A small steel flag behind a window shows whether a fault interrupter is open. I need the bracket that carries the flag's pivot inside the gas tank.

Take the interrupter's shaft axis and the inner face of the tank's front wall as datums, looking from the rear:
- The pivot is level and runs left to right, 118 mm above the shaft and 230 mm behind the wall.
- The flag swings on a shoulder screw with an M6 thread 11 mm long. The screw seats 109 mm left of the shaft and enters leftward.
- The window's hole in the wall is 65 mm across, centred 80 mm left of the shaft and 155 mm above it. Keep it clear.

The flag weighs about 0.25 kg and tilts 9° as the interrupter moves. Stand it on that wall. Dry SF6, no access after the tank is closed. Make it for 240 a year.

This is a long arm with almost no load, so plain flat bar is enough: S235, 25 x 12 mm, sawn to 242 mm, drilled and tapped once. It is welded end-on to the wall and painted with the tank.

The 12 mm thickness takes all 11 mm of the screw's thread. The 25 mm side stands upright, since the flag's weight bends the bar that way. Even with the full 2.5 N at the pivot, the root sees 2.5 x 230 / (12 x 25² / 6) = 0.5 MPa.

The pivot hole is 230 mm from the wall, and the bar runs 12 mm past it, which leaves 9 mm of metal beyond the thread. The bar is centred on the pivot's height. Its foot then passes the window's hole with about 5 mm to spare, enough for a small weld.

CAD program (CadQuery, mm):

```python
"""Flag post.

Seen from the rear, x runs right from the face on which the screw seats, 109 mm left of the shaft; y runs up from the shaft's axis;
z runs rearward from the front wall's outer face, so the inner face is at z = 6.
"""

import cadquery as cq

LUG_T = 12
PLATE = 6
GAP, WIPE = 9, 4
TRAVEL = GAP + WIPE
CARRIAGE_Z = 243
CARRIAGE_T = 12
FLAG_PIN = (CARRIAGE_Z + CARRIAGE_T / 2, 34)
FLAG_PIVOT = (FLAG_PIN[0] - TRAVEL, 118)
FLAG_POST_W = 25

SIDE_VIEW = cq.Plane(origin=(0, 0, 0), xDir=(0, 0, 1), normal=(-1, 0, 0))  # sketches in z and y

post_top = FLAG_PIVOT[0] + 12

post = (
    cq.Workplane(SIDE_VIEW)
    .moveTo((PLATE + post_top) / 2, FLAG_PIVOT[1])
    .rect(post_top - PLATE, FLAG_POST_W)
    .moveTo(*FLAG_PIVOT)
    .circle(6 / 2)
    .extrude(LUG_T)
)

result = post
```
